Above the shoulder of an arm exoskeleton, a beam reaches forward from the frame, which is set by hand and then locked, to hold the front pivot. Distances run forward from the frame's plate, which its rear end touches. It rests on two supports that end 41 mm forward, with M8 threads at 11.5 and 32 mm, 20 mm in from its right side. A 10 mm bridge plate lies against that side, with countersunk M5 screws at 66, 126, 186 and 246 mm, 15 mm above the underside. A guard 40 mm wide closes the front end at 292 mm, with two M5 screws 20 mm apart, 18 mm above the underside. The pivot, 294 mm forward and 73 mm beyond the right side, loads it with 316 N up or down and should move under 0.5 mm. Make two a year.

It is a cantilever, and stiffness decides the section. From the supports' edge to the pivot is 253 mm, so the moment is 316 x 0.253 = 80 N m. I take a solid bar of 6061, 40 mm wide to match the guard and 36 high. The bending stress is only 9 MPa, and the front sinks by about 0.16 mm. Twist adds about 0.1 mm at the pivot, without counting the bridge beside it.

A hollow or pocketed beam would save part of 1.1 kg that doesn't swing with the arm and moves only when the frame is set by hand, and would cost machining. So it stays solid: a bar milled to size, 292 mm long.

The two M8 heads are sunk 10 mm into the top, below its surface. That leaves 26 mm of metal under them. The bridge's four threads are in the right side and the guard's two in the front end, all blind.

The part in CadQuery (millimetres):

```python
"""Beam. Drawn about the shoulder centre, with -y forward and +x to the left: the frame's plate is at y = 206, the right side at x = 73, the underside at z = 72."""

from math import radians, tan
import cadquery as cq

PITCH = {5: 0.8}
CLEARANCE = {8: 9}
COUNTERBORE = {8: 14}
DRILL_POINT = tan(radians(20)) / 2  # height of a 140 degree point, a mm of diameter
FRAME_Y = (206, 480)
BEAM_X, BEAM_Z = (73, 113), (72, 108)
REAR_Y = (165, 183)
BRIDGE_X = (63, 73)
LEG_Y = (-94, -82)
GUARD_T = 8

BOTH = (-1, 1)
BEAM_SCREWS = [(sum(BEAM_X) / 2, y) for y in (sum(REAR_Y) / 2, (REAR_Y[1] + FRAME_Y[0]) / 2)]  # (x, y)
BRIDGE_SCREWS = [(y, 87) for y in (-40, 20, 80, 140)]  # (y, z)
GUARD_SCREWS = [(sum(BEAM_Z) / 2, sum(BEAM_X) / 2 + 10 * s) for s in BOTH]  # (z, x)


def span(pair):
    return pair[1] - pair[0]


def tap(places, d, tip):
    """Blind tapped holes along the workplane's normal, for screws that reach tip deep."""
    pitch = PITCH[d]
    core = round(d - pitch + 0.01, 1)
    thread, drilled = tip + 2 * pitch, tip + 5 * pitch
    hole = (
        cq.Workplane("XZ")
        .polyline([
            (0, 0),
            (d / 2, 0),
            (d / 2, thread),
            (core / 2, thread),
            (core / 2, drilled),
            (0, drilled + core * DRILL_POINT),
        ])
        .close()
        .revolve(360, (0, 0, 0), (0, 1, 0))
        .val()
    )
    return places.eachpoint(lambda loc: hole.moved(loc), useLocalCoordinates=True)


front = LEG_Y[0] + GUARD_T

beam = (
    cq.Workplane("XY", origin=(BEAM_X[0], front, BEAM_Z[0]))
    .box(span(BEAM_X), FRAME_Y[0] - front, span(BEAM_Z), centered=False)
    .copyWorkplane(cq.Workplane("XY", origin=(0, 0, BEAM_Z[1])))
    .pushPoints(BEAM_SCREWS)
    .cboreHole(CLEARANCE[8], COUNTERBORE[8], 10)
)

bridge_side = cq.Workplane("YZ", origin=(BEAM_X[0], 0, 0)).pushPoints(BRIDGE_SCREWS)
beam = beam.cut(tap(bridge_side, 5, 20 - span(BRIDGE_X)))

guard_end = cq.Workplane("ZX", origin=(0, front, 0)).pushPoints(GUARD_SCREWS)
beam = beam.cut(tap(guard_end, 5, 20 - GUARD_T))

result = beam
```
